- Closes the gap below the moulded cover at the front right corner of a benchtop unit, and hides that cover's screws.
- Measured in mm: x from the unit's middle, y from its front, z from the bench.
- Floor: underside z 26, M4 threads at x 80, y 95 and 165.
- Moulded cover: lower edge z 67, outside x 120. Its two screws, at y 50 and 170, z 57, have heads out to x 100.2 and must be reachable once the skirt is off.
- Front panel: front face y 17.5, right edge x 95.
- Next skirt along the side: starts at y 192.4, outside x 117.
- Front foot: 25 across, at x 81, y 40.
- It bears no load but a wiping hand. Spills and 70% ethanol reach it.
- One per unit, 500 a year.

The skirt has to come off to reach the cover's screws, so it hangs on two screws of its own, driven from below where nobody sees them. With only a wiping hand to bear, 1.5 mm 5052-H32 is enough, laser-cut, bent and powder-coated.

The side stands at x 117, in line with the next skirt, and ends at z 66.7, 0.3 mm under the cover. Its lower edge turns in beneath the floor to x 70. That wide flange starts only at y 60, because the foot reaches back to 52.5. Ahead of it the flange stops at x 95.5, 2 mm outside the foot.

A second bend brings the sheet round the corner to x 95.8, flush with the front panel and 0.8 mm from it. The same gap separates the two skirts. Where the upright and the lower bend would meet, the corner is cut away, since sheet can't fold both ways at one point.

CAD program (build123d, mm):

```python
"""Corner skirt."""

from build123d import *

SUB = Mode.SUBTRACT
UP, DOWN, RIGHT, LEFT, REAR, FRONT = (0, 0, 1), (0, 0, -1), (1, 0, 0), (-1, 0, 0), (0, 1, 0), (0, -1, 0)
BOTH = (-1, 1)
WASHER = {3: 0.5, 4: 0.8}
Y_ARM, Y_IN, Y_OUT = 89, 252, 383  # middle of the plate under the arm, in the input bay and in the output bay
X_READER = -220
SHEET, SIDE_T, HALF = 1.5, 3, 95  # panels, walls, half the width over the walls
Y_FRONT, Y_BACK = 17.5, 509
FLOOR_Z0, FLOOR_Z1, EDGE_Z = 26, 34, 30.5  # the floor, and the screws into its edges
FOOT_H = 12
FEET = [(x, y) for x in (-81, 81) for y in (40, 452)]
SKIRT_X = 117
SKIRT_SEAM = 192
WALL = 3
X_RIGHT = 120
SEAM = 0.8
Y_SEAM = 205
Y_COVER_END = 465
Z_HEM = 67
STUDS = [(x, z) for x in (-58, 58) for z in (85, 128)]
DOCK_T = 2
DOCK_RISE = 5
DOCK_WASHER = (16, 1.2)
CUP_X = -188
CUP_Y = (24, 348)
DECK_LEDGE = 164.5
BAY_L = 138
BAY_W = 115
Z_HOUSING = DECK_LEDGE + SHEET
PAWL_WEB = 138.5
PAWL_SETTER = (87, 9.5)  # the set screw that stops the shut pawl, and so sets its tip to a gauge
PULL_SOLENOID_HOLES = 15  # between the two holes, along x
SOLENOID_STROKE, SOLENOID_EYE, LINK_PIN = 1.7, 23.3, 2  # the part of the stroke that is used; the cross hole, drawn in
SOLENOID_Z = PAWL_WEB + LINK_PIN / 2 - SOLENOID_EYE - SOLENOID_STROKE
MAG_T = 2
BORE_L = 128.8
MAG_Z0 = 188
MAG_X = BORE_L / 2 + MAG_T
FOOT_X = (46, 64)
FOOT_Y = 53.5
BAR_X = BAY_L / 2 - 0.2
BAR_Y = BAY_W / 2 - 0.25
CROSSBAR = (72, 184.5)
HOOK_PIVOT = (51.5, 162.5)
HANDLE_Z = 471
PIVOT_L = 4
RAIL_X = -46
RAIL_Y = 236
RAIL_H = 24
BLOCK_HOLES = (19, 15)
OVERRUN = 2
SHUTTLE_Z0, SHUTTLE_Z1, SHUTTLE_HALF, Y_SCREW_Z = FLOOR_Z1 + RAIL_H, FLOOR_Z1 + RAIL_H + 5, 33, 82
Y_STOPS = (Y_ARM - OVERRUN - SHUTTLE_HALF, Y_OUT + OVERRUN + SHUTTLE_HALF)
NUT_BLOCK = 24
LIFT_ROD_Y = 31
LIFT = 53.5
NEST_Z0 = 119
NEST_Z1 = 125
NUT_FLANGE = 3.5
NEMA17 = 15.5
RAM_Z0 = SHUTTLE_Z1 + 0.3 + NUT_FLANGE
LIFT_STOP_Z, STOP_WASHER = NEST_Z0 - 26, (12, 1)  # the shoulders under the lift's bushes, and what meets them
NEST_SINK, HEAD_SINK = (8.5, 2.5), (6.5, 1.8)  # counterbores: the guide rods float on their screws until these are tightened
BEAM_T = 6
END_T = 8
BEAM_Y = (27, 151)
ARM_X = (-266, 80)
ARM_RODS, X_SCREW, X_STOPS = [(41, 181), (140, 176)], (131.5, 196), (X_READER - 3, 3)
SLAB_X = (33, 63)
HEAD_Z0 = 150
ROOF_Z = (174, 179)
DROP_X = 48
DROP_Y = 96
DROP_RODS = (74, 118)
GRIP_Z = 161
GRIP_WALL = (103, 109)
JAW_IN = 27
JAW_FLAG = (-26.5, 165)
LINK_L = 20
LINK_T = 2
STANDOFF = 10
CHAIN_X = 28.5
BRACKET_Y = 72
TRAY_X = -92
TRAY_Y = (44, 52)
TRAY_Z = (194, 200)
CLIP_LEGS = 2.4
CLIP_GRIP = CLIP_LEGS + WASHER[4]
BOARD_Z = 40
BOARD_T = 1.6
BOARD_HOLES = [(44, 285), (85, 285), (86, 372), (86, 408), (44, 485), (86, 485)]


def at(point, way=UP, x=None):
    """A place whose z axis points along way."""
    return Plane(point, x_dir=x, z_dir=way).location


def pair(x, y, z, way=UP):
    """Four places, mirrored in x and y."""
    return [at((i * x, j * y, z), way) for i in BOTH for j in BOTH]


def flange_of_motor(place, half=NEMA17):
    return [place * p for p in pair(half, half, 0)]


HERE, SHUTTLE, CARRIAGE = [Pos()], Pos(0, Y_IN), Pos(X_READER, 0)
BAYS = [Pos(0, Y_IN), Pos(0, Y_OUT)]
SIDES = [bay * Rot(Z=turn) for bay in BAYS for turn in (0, 180)]  # right then left, or rear then front, of each bay
JAWS = [CARRIAGE * Pos(0, Y_ARM) * Rot(Z=turn) for turn in (0, 180)]
CUPS = [Pos(CUP_X, y, DOCK_T) for y in CUP_Y]
Y_MOTOR = at((RAIL_X, Y_STOPS[1] + SIDE_T, Y_SCREW_Z), FRONT)
X_MOTOR = at((ARM_X[0] - END_T, *X_SCREW), RIGHT)
FLOOR_END, SHUTTLE_END = at((CHAIN_X, 220, FLOOR_Z1), UP, FRONT), at((CHAIN_X, -19, SHUTTLE_Z1), UP, FRONT)
TRAY_END, CARRIAGE_END = (at((x, y, sum(TRAY_Z) / 2), REAR, RIGHT) for x, y in ((TRAY_X + 12, TRAY_Y[1]), (0, BRACKET_Y + STANDOFF)))
CHAIN_ENDS = [FLOOR_END, SHUTTLE * SHUTTLE_END, TRAY_END, CARRIAGE * CARRIAGE_END]
SCREWS = {
    "Foot screw": ("ISO4762 M5x25", [at((x, y, FOOT_H - 3.4), DOWN) for x, y in FEET], HERE),
    "Wall screw": ("ISO7380 M4x10", [at((HALF, y, EDGE_Z), RIGHT) for y in (70, 190, 310, 470)] + [at((-HALF, 430, EDGE_Z), LEFT)], HERE),
    "Angle screw": ("ISO7380 M4x12", [at((-HALF - DOCK_T, y, EDGE_Z), LEFT) for y in (70, 190, 310)], HERE),
    "Dock screw": ("ISO4762 M4x8", [at((-110, y, 2 * DOCK_T + DOCK_RISE + DOCK_WASHER[1])) for y in (40, 330)], HERE),
    "Cup screw": ("ISO10642 M3x8", [at((i * 16.5, -i * 16.5, -DOCK_T), DOWN) for i in BOTH], CUPS),
    "Rail screw": ("ISO4762 M4x16", [at((RAIL_X, RAIL_Y - 150 + 60 * i, FLOOR_Z1 + 9.7)) for i in range(6)], HERE),
    "Bracket screw": ("ISO4762 M4x10", [at((RAIL_X + i * 11, y, FLOOR_Z1 + SIDE_T)) for y in (Y_STOPS[0] - 20, Y_STOPS[1] + 20) for i in BOTH], HERE),
    "Shuttle motor screw": ("ISO4762 M3x6", flange_of_motor(Y_MOTOR * Pos(Z=SIDE_T)), HERE),
    "Board screw": ("ISO4762 M3x12", [at((x, y, BOARD_Z + BOARD_T)) for x, y in BOARD_HOLES], HERE),
    "Shield screw": ("ISO7380 M4x8", [at((CHAIN_X, y, FLOOR_Z1 + SHEET)) for y in (305, 470)], HERE),
    "Solenoid screw": ("ISO7380 M3x5", [at((HALF + WASHER[3], 0, SOLENOID_Z + i * PULL_SOLENOID_HOLES / 2), RIGHT) for i in BOTH], SIDES),
    "Deck screw": ("ISO7380 M4x10", [at((i * HALF, y, 159.5), (i, 0, 0)) for i in BOTH for y in (185, 318, 440)], HERE),
    "Pawl block screw": ("ISO4762 M3x16", [at((87, i * 15, DECK_LEDGE)) for i in BOTH], SIDES),
    "Pawl set screw": ("ISO4026 M3x16", [at((*PAWL_SETTER, PAWL_WEB + 16))], SIDES),
    "Beam screw": ("ISO7380 M3x10", [at((i * HALF, y, z), (i, 0, 0)) for y in (24, 154) for i in BOTH for z in (128, 152)], HERE),
    "End plate screw": ("ISO10642 M3x12", [at((x, y, z), way) for y, way in ((BEAM_Y[0] - BEAM_T, FRONT), (BEAM_Y[1] + BEAM_T, REAR))
                                           for x in (ARM_X[0] - END_T / 2, ARM_X[1] + END_T / 2) for z in (168, 186)], HERE),
    "Arm rod screw": ("ISO10642 M4x16", [at((x, y, z), way) for x, way in ((ARM_X[0] - END_T, LEFT), (ARM_X[1] + END_T, RIGHT)) for y, z in ARM_RODS[x > 0:]], HERE),
    "Arm rod setting screw": ("ISO7380 M4x16", [at((ARM_X[1] + END_T, *ARM_RODS[0]), RIGHT)], HERE),  # floats in its hole, so that the rods are set parallel
    "Arm motor screw": ("ISO4762 M3x12", flange_of_motor(X_MOTOR * Pos(Z=END_T)), HERE),
    "Stop screw": ("ISO4762 M4x5", [at((x, BEAM_Y[1], 185), FRONT) for x in (X_STOPS[0] + SLAB_X[0] - 3.5, X_STOPS[1] + SLAB_X[1] + 3.5)], HERE),  # beside the lead screw
    "Panel screw": ("ISO7380 M4x8", [at((x, y, FLOOR_Z0 - SHEET), DOWN) for x, y in ((-15, 32), (45, 32), (80, 95), (80, 165), (80, 215), (80, 290))], HERE),
    "Housing top screw": ("ISO7380 M3x8", [at((i * 40, 452, Z_HOUSING)) for i in BOTH], HERE),
    "Housing rear screw": ("ISO7380 M4x8", [at((i * 60, Y_BACK, EDGE_Z), REAR) for i in BOTH], HERE),
    "Socket panel screw": ("ISO7380 M3x6", [at((X_RIGHT, 500, z), RIGHT) for z in (36.5, 156)], HERE),
    "Front panel screw": ("ISO7380 M4x10", [at((i * 78, Y_FRONT, 133), FRONT) for i in BOTH], HERE),
    "Front cover screw": ("TAPPING 4.2x13", [at((x, Y_FRONT + SHEET, z), REAR) for x, z in STUDS], HERE),
    "Side cover screw": ("ISO7380 M4x10", [at((HALF + WALL, y, z), RIGHT, way) for y, way in ((Y_SEAM - 11, REAR), (Y_COVER_END + 11, FRONT)) for z in (95, 135)], HERE),
    "Corner cover screw": ("ISO7380 M4x10", [at((HALF + WALL, y, Z_HEM - 10), RIGHT, UP) for y in (50, 170)], HERE),
    "Corner top screw": ("ISO4762 M4x14", [at((ARM_X[1], 92, 209), LEFT)], HERE),
    "Left cover screw": ("ISO4762 M4x10", [at((-HALF - WALL, y, 115), LEFT) for y in (180, 340, 445)], HERE),
    "Shuttle screw": ("ISO4762 M5x12", [Pos(RAIL_X) * p for p in pair(*BLOCK_HOLES, SHUTTLE_Z1)], [SHUTTLE]),
    "Nut block screw": ("ISO10642 M4x12", [at((RAIL_X, i * 6, SHUTTLE_Z0), DOWN) for i in BOTH], [SHUTTLE]),
    "Shuttle nut screw": ("ISO4762 M3x10", [at((RAIL_X + i * 8, -NUT_BLOCK / 2 - NUT_FLANGE, Y_SCREW_Z), FRONT) for i in BOTH], [SHUTTLE]),
    "Lift motor screw": ("ISO10642 M3x8", pair(NEMA17, NEMA17, SHUTTLE_Z1), [SHUTTLE]),
    "Guide screw": ("ISO4762 M4x12", pair(10.5, 39, SHUTTLE_Z0, DOWN), [SHUTTLE]),
    "Lift nut screw": ("ISO7380 M3x10", [at((0, i * 8, RAM_Z0 - NUT_FLANGE), DOWN) for i in BOTH], [SHUTTLE]),
    "Ram screw": ("ISO10642 M3x16", [at((i * 8.8, 0, NEST_Z1)) for i in BOTH], [SHUTTLE]),
    "Nest screw": ("ISO7380 M4x12", [at((0, i * LIFT_ROD_Y, NEST_Z1 - NEST_SINK[1])) for i in BOTH], [SHUTTLE]),
    "Lift stop screw": ("ISO7380 M4x8", [at((0, i * LIFT_ROD_Y, LIFT_STOP_Z - LIFT - STOP_WASHER[1]), DOWN) for i in BOTH], [SHUTTLE]),
    "Arm nut screw": ("ISO4762 M3x10", [at((SLAB_X[0] - NUT_FLANGE, X_SCREW[0], X_SCREW[1] + i * 8), LEFT) for i in BOTH], [CARRIAGE]),
    "Drop motor screw": ("ISO4762 M2.5x8", flange_of_motor(Pos(DROP_X, DROP_Y, ROOF_Z[1]), 11.5), [CARRIAGE]),
    "Cable bracket screw": ("ISO7380 M3x8", [at((SLAB_X[0] - SHEET, 58, z), LEFT) for z in (178.5, 186.5)], [CARRIAGE]),
    "Carriage clip screw": ("ISO7380 M4x8", [at((-44, BRACKET_Y, 199), FRONT, RIGHT)], [CARRIAGE]),
    "Wall clip screw": ("ISO7380 M4x10", [at((HALF, 120, 135), RIGHT, FRONT)], HERE),
    "Floor clip screw": ("ISO7380 M4x8", [at((55, y, FLOOR_Z1 + CLIP_GRIP), UP, RIGHT) for y in (250, 170)], HERE),
    "Chain screw": ("ISO10642 M3x8", [at((i * LINK_L / 4, 0, LINK_T)) for i in BOTH], CHAIN_ENDS),
    "Tray screw": ("ISO4762 M3x16", [at((ARM_X[1] + END_T, y, sum(TRAY_Z) / 2), RIGHT) for y in (60, 105)], HERE),
    "Drop rod screw": ("ISO7380 M3x8", [at((DROP_X, y, HEAD_Z0 + HEAD_SINK[1]), DOWN) for y in DROP_RODS], [CARRIAGE]),
    "Flag screw": ("ISO4762 M3x6", [at((JAW_FLAG[0], JAW_IN, JAW_FLAG[1]), FRONT)], JAWS[:1]),
    "Grip motor screw": ("ISO4762 M2x8", flange_of_motor(at((0, GRIP_WALL[1], GRIP_Z), REAR), 8), [CARRIAGE]),
    "Channel screw": ("ISO4762 M3x8", [at((x, j * FOOT_Y, MAG_Z0 + MAG_T)) for x in FOOT_X for j in BOTH], SIDES),
    "Crossbar screw": ("ISO4762 M3x16", [at((i * CROSSBAR[0], BAR_Y, CROSSBAR[1]), REAR) for i in BOTH], SIDES),
    "Hook screw": ("ISO4026 M4x5", [at((i * (BAR_X - 0.5), *HOOK_PIVOT), (i, 0, 0)) for i in BOTH], SIDES),
    "Handle screw": ("ISO7380 M4x6", [at((MAG_X + PIVOT_L, 0, HANDLE_Z), RIGHT)], SIDES),
}
CLEARANCE = {2: 2.4, 2.5: 2.9, 3: 3.4, 4: 4.5, 5: 5.5}


def screw_size(standard):
    kind, size = standard.split()
    return kind, *map(float, size.lstrip("M").split("x"))


def block(x0, x1, y0, y1, z0, z1, mode=Mode.ADD):
    with Locations(((x0 + x1) / 2, (y0 + y1) / 2, (z0 + z1) / 2)):
        Box(abs(x1 - x0), abs(y1 - y0), abs(z1 - z0), mode=mode)


def pin(d, z0, z1, places=HERE, mode=Mode.ADD):
    with Locations(*[p * Pos(Z=(z0 + z1) / 2) for p in places]):
        Cylinder(d / 2, abs(z1 - z0), mode=mode)


def drill(places, d, depth):
    pin(d, -depth, 0, places, SUB)


def clear(name, places=None):
    """Clearance holes for these screws."""
    kind, d, length = screw_size(SCREWS[name][0])
    drill(places or SCREWS[name][1], CLEARANCE[d], length)
    if kind == "ISO10642":
        with Locations(*(places or SCREWS[name][1])):
            Cone(0, 1.12 * d, 1.12 * d, align=(Align.CENTER, Align.CENTER, Align.MAX), mode=SUB)


def strip(plane, points, start, end, t=SHEET, radius=None):
    """Sheet that is bent along this middle line, with an inner radius of one thickness."""
    with BuildPart() as solid:
        with BuildSketch(plane.offset(start)):
            with BuildLine():
                FilletPolyline(*points, radius=(radius or t) + t / 2)
            trace(line_width=t)
        extrude(amount=end - start, dir=plane.z_dir)
    return solid.part


XZ = Plane((0, 0, 0), x_dir=RIGHT, z_dir=FRONT)  # offsets count toward the front


def skirt(y0, y1, flange_from):
    x, z = SKIRT_X - SHEET / 2, FLOOR_Z0 - SHEET / 2
    with BuildPart() as panel:
        add(strip(XZ, [(x, Z_HEM - 0.3), (x, z), (HALF + 0.5, z)], -y0, -y1))
        block(70, HALF + 1, flange_from, y1, FLOOR_Z0 - SHEET, FLOOR_Z0)
        clear("Panel screw")
    return panel.part


x, y = SKIRT_X - SHEET / 2, Y_FRONT + SHEET / 2
with BuildPart() as panel:
    add(skirt(Y_FRONT + 3 * SHEET, SKIRT_SEAM - SEAM / 2, 60))
    add(strip(Plane.XY, [(x, 40), (x, y), (HALF + SEAM, y)], FLOOR_Z0 + 2 * SHEET, Z_HEM - 0.3))
    block(HALF + SEAM, SKIRT_X - 3 * SHEET, Y_FRONT, Y_FRONT + SHEET, FLOOR_Z0 - SHEET, Z_HEM - 1)

result = panel.part
```
